On top of a racing drone, each folding arm's pivot screw bears on a disc spring, and this part sits between the two, passing on 360 N and keeping grass and wires from catching on the spring or the screw head. Its neighbours share one axis: an M3 socket head screw with a head 5.5 mm across and 3 mm high, and below it a spring 8 mm across with a 3.2 mm bore, whose raised inner rim pushes upward. It lives outdoors, and 400 are needed a year.

I make it a small cone that hides both neighbours. The base is 9.5 mm across and overhangs the spring by 0.75 mm all round; the side slopes in to 6.8 mm at the top, 3.5 mm up, so that grass and wires slide off.

The screw head sinks into a 5.7 mm counterbore, 2.9 mm deep, and stands only 0.1 mm proud. That leaves a floor of 0.6 mm. It can be so thin because the head lies right over the spring's inner rim, so the floor is squeezed and hardly bent. Under the head the pressure is 360 N / 15.7 mm² = 23 MPa.

Every surface is round about one axis, so it is turned from aluminium 6061-T6 bar in one chucking, with a 3.2 mm hole for the screw. Anodising protects it outdoors.

The model, in CadQuery:

```python
"""Cone washer."""

import cadquery as cq

M3_CLEAR = 3.2
CONE_D, CONE_TOP_D, CONE_H, CONE_FLOOR, CONE_BORE = 9.5, 6.8, 3.5, 0.6, 5.7
CONE_SECTION = [(CONE_TOP_D / 2, CONE_H), (CONE_D / 2, 0.3), (CONE_D / 2, 0)]


result = (
    cq.Workplane("XZ")
    .polyline([(0, CONE_H), *CONE_SECTION, (0, 0)])
    .close()
    .revolve(360, (0, 0), (0, 1))
    .copyWorkplane(cq.Workplane("XY", origin=(0, 0, CONE_H)))
    .cboreHole(M3_CLEAR, CONE_BORE, CONE_H - CONE_FLOOR)
)
```
